- Keeps a palletizing robot's wrist level: a link between a crank at the elbow and a lever on the wrist, parallel to the forearm.
- Centres: 600 mm apart, matched to the forearm's.
- Each end holds a sealed 6202 bearing, 15 x 35 x 11 mm, that must not creep out either way. From the rod's middle plane, the bearing lies from 4 mm on the left to 7 mm on the right.
- Beside each bearing, on the right, stands a pin boss 46 mm across; its face is 12 mm from the middle plane. From that face a nose 22 mm across reaches into the eye, up to the bearing's inner ring. Between the ends, the crank's web comes within 20 mm on that side.
- Load: 1.8 kN, pull or push, reversing with every stop.
- Its weight hangs on the arm, so every gram counts in the drives.
- Indoors, dusty; 300 a year.

The push decides the shank. An oval of 20 x 26 mm in aluminium buckles at π² x 70,000 x 10,200 / 600² = 19.6 kN, eleven times the load, and the shank weighs about 0.6 kg. The same section in steel would weigh nearly three times that, so I cast the rod in A356. An oval shank between flat eyes parts along its middle and needs no core.

The neighbours set the widths. The eyes are 18 mm wide, which leaves 3 mm to the pin bosses. The shank starts about 15 mm thick sideways and swells to 26 only once it is past them, still 7 mm clear of the crank's web.

Each eye is 46 mm across. The bearing is pressed against a 2 mm shoulder, and a circlip holds it on the other side. Both eyes are bored and grooved in one set-up, to the forearm's centres, as a difference in length would tilt the wrist. Three 6.8 mm holes hold the casting on the mill.

The part in CadQuery (millimetres):

```python
"""Upper rod. z = 0 is its middle plane, and +z is the right-hand side, where the pin bosses stand."""

import cadquery as cq

LEAD_IN = 0.5  # chamfer at the mouth of a seat
TOOLING_HOLE = 6.8  # for the screws that hold a casting on the mill
STOCK = 3  # a facing cut reaches up twice this; the eyes are cast 2 over on each side
FOREARM = 600
ROD_EYE_R = 23
ROD_SHOULDER_D = 31
UPPER_ROD_SHANK = (20, 26)
UPPER_EYE = (18, 2)  # width, shoulder
CIRCLIP_GROOVE_D = 37
CIRCLIP_GROOVE_W = 1.6
UPPER_ROD_HOLES = [(x, 0) for x in (70, FOREARM / 2 - 40, FOREARM - 70)]  # tooling holes
PIN_BEARING = (15, 35, 11)  # bore, outside, width
HOUSING_PRESS = 0.02
PIN_SEAT = PIN_BEARING[1] - HOUSING_PRESS

eye_width, shoulder = UPPER_EYE
eyes, half = [(0, 0), (FOREARM, 0)], eye_width / 2


def turned(points):
    """Revolves (radius, z) corners about z, once for each eye."""
    shape = cq.Workplane("XZ").polyline(points).close().revolve(360, (0, 0), (0, 1))
    return [shape.translate((x, y, 0)) for x, y in eyes]


def upper_rod_body():
    """The upper rod as cast: an oval shank between two flat eyes. It parts at z = 0."""
    high, wide = UPPER_ROD_SHANK
    neck = [(8, high, eye_width - 3), (34, high, eye_width - 2), (62, high, wide)]
    sections = [
        cq.Workplane("YZ", origin=(x, 0, 0))
        .ellipse(max(across, thick) / 2, min(across, thick) / 2, rotation_angle=90 * (thick > across))
        .val()
        for x, across, thick in neck + [(FOREARM - x, a, b) for x, a, b in reversed(neck)]
    ]
    body = cq.Workplane(obj=cq.Solid.makeLoft(sections, True))
    cast = half + 2
    for eye in turned([(0, -cast), (ROD_EYE_R - 0.4, -cast), (ROD_EYE_R, 0), (ROD_EYE_R - 0.4, cast), (0, cast)]):
        body = body.union(eye)
    return body


rod = upper_rod_body()

facing = (
    cq.Workplane("XY")
    .workplane(offset=half)
    .pushPoints(eyes)
    .circle(ROD_EYE_R + 2)
    .extrude(2 * STOCK)
)
rod = rod.cut(facing).cut(facing.mirror("XY"))

# A bearing lies in each eye between a shoulder and a circlip, so that the rod can't walk off it either way.
seat_r, groove_r, shoulder_r = PIN_SEAT / 2, CIRCLIP_GROOVE_D / 2, ROD_SHOULDER_D / 2
seat_end = half - shoulder
circlip_floor = seat_end - PIN_BEARING[2]  # the flank of the circlip's groove that is level with the bearing
bores = turned(
    [
        (0, -half),
        (seat_r + LEAD_IN, -half),
        (seat_r, -half + LEAD_IN),
        (seat_r, circlip_floor - CIRCLIP_GROOVE_W),
        (groove_r, circlip_floor - CIRCLIP_GROOVE_W),
        (groove_r, circlip_floor),
        (seat_r, circlip_floor),
        (seat_r, seat_end),
        (shoulder_r, seat_end),
        (shoulder_r, half),
        (0, half),
    ]
)
for bore in bores:
    rod = rod.cut(bore)

tooling_holes = (
    cq.Workplane("XY")
    .pushPoints(UPPER_ROD_HOLES)
    .circle(TOOLING_HOLE / 2)
    .extrude(UPPER_ROD_SHANK[1], both=True)
)
result = rod.cut(tooling_holes)
```
